Needed 240,000 times a year, this coil magnetises one tooth of a three-phase motor, four coils in series per phase. The motor's torque constant asks for 24 turns, at 6 A continuous and 25.7 A for one second. It sits on an insulated former 8.1 mm wide with half-round ends centred 31.8 mm either side of the tooth's middle; between the former's cheeks there are 8.3 mm, from 26.15 to 34.45 mm off the motor's axis. The next coil stands 30 degrees away. Both wire ends must reach through a 1.6 mm board that lies 39 mm behind the middle, with 1.1 mm holes, and the coil is potted afterwards. Seen from behind with the yoke up, both holes lie left of the tooth's centreline: the start's 1.8 mm left and 37.6 mm out along it from the motor's axis, the finish's 6.34 mm left and 26.62 mm out. A groove in the middle of the yoke-side cheek, 4.8 mm wide and open to the rear from 35.75 mm behind the tooth's middle, lets the start through.

The space between the cheeks sets the wire. Eight turns of 0.85 mm enamelled copper, 0.9 mm over the enamel, take 8.26 of the 8.3 mm; a 0.95 mm wire would not fit eight. Three such layers make 24 turns.

At 6 A the copper carries 10.6 A/mm², which is acceptable because potting takes the heat away. A mean turn is about 161 mm long, so one coil has 0.0172 x 3.87 / 0.567 = 0.12 ohm.

The wire is wound under tension straight onto the former. It steps to the next turn at the front end and changes layer at the rear. The start runs in at the rear across the yoke-side cheek. Three layers, an odd number, finish at the shoe side, and the last run carries straight on to the board. Both ends thus reach the same side without crossing the winding.

The model, in CadQuery:

```python
"""Stator coil."""

import cadquery as cq

STACK_L = 63
STACK_FRONT_Z = -23
STACK_MID_Z = STACK_FRONT_Z - STACK_L / 2
TOOTH_W = 6.4
SHOE_X, YOKE_X = 25.2, 35.4
INSULATOR_T = 0.8
FLANK_PLAY = 0.05
STACK_PLAY = 0.3
INSULATOR_L = 78
WIRE_D = 0.9
WIRE_PITCH, WIRE_LAYERS, WIRE_TURNS = 0.92, 3, 8
COIL_START, START_BEND_R = (37.6, -1.8), 1.4
COIL_X = (SHOE_X + YOKE_X) / 2
COIL_Y = TOOTH_W / 2 + FLANK_PLAY + INSULATOR_T + WIRE_D / 2
COIL_END = STACK_L / 2 + STACK_PLAY
COIL_FINISH = (COIL_X - WIRE_TURNS * WIRE_PITCH / 2, -COIL_Y - (WIRE_LAYERS - 1) * WIRE_PITCH)
BOARD_T = 1.6
LINK_BOARD_Z = STACK_MID_Z - INSULATOR_L / 2 - BOARD_T


def coil_straights():
    """The wire's straight runs, from start to finish. It steps over at the front and changes layer at the rear."""
    tail, apex = LINK_BOARD_Z - STACK_MID_Z, -COIL_END - COIL_Y
    x = COIL_X + WIRE_TURNS * WIRE_PITCH / 2
    runs = [((*COIL_START, tail), (*COIL_START, apex - START_BEND_R)),
            ((COIL_START[0] - START_BEND_R, COIL_START[1], apex), (x + START_BEND_R, COIL_START[1], apex)),
            ((x, COIL_START[1] + START_BEND_R, apex), (x, 0, apex))]
    for layer in range(WIRE_LAYERS):
        y = COIL_Y + layer * WIRE_PITCH
        for _ in range(WIRE_TURNS):
            runs.append(((x, y, -COIL_END), (x, y, COIL_END)))
            x += WIRE_PITCH if layer % 2 else -WIRE_PITCH
            runs.append(((x, -y, COIL_END), (x, -y, -COIL_END)))
    runs[-1] = (runs[-1][0], (*COIL_FINISH, tail))
    return [(cq.Vector(start), cq.Vector(end)) for start, end in runs]


runs = coil_straights()
edges = [cq.Edge.makeLine(*runs[0])]
for (start, end), following in zip(runs, runs[1:]):
    edges.append(cq.Edge.makeTangentArc(end, end - start, following[0]))
    edges.append(cq.Edge.makeLine(*following))
path = cq.Wire.assembleEdges(edges)

result = (
    cq.Workplane("XY", origin=runs[0][0].toTuple())
    .circle(WIRE_D / 2)
    .sweep(path, transition="transformed", clean=False)
)
```
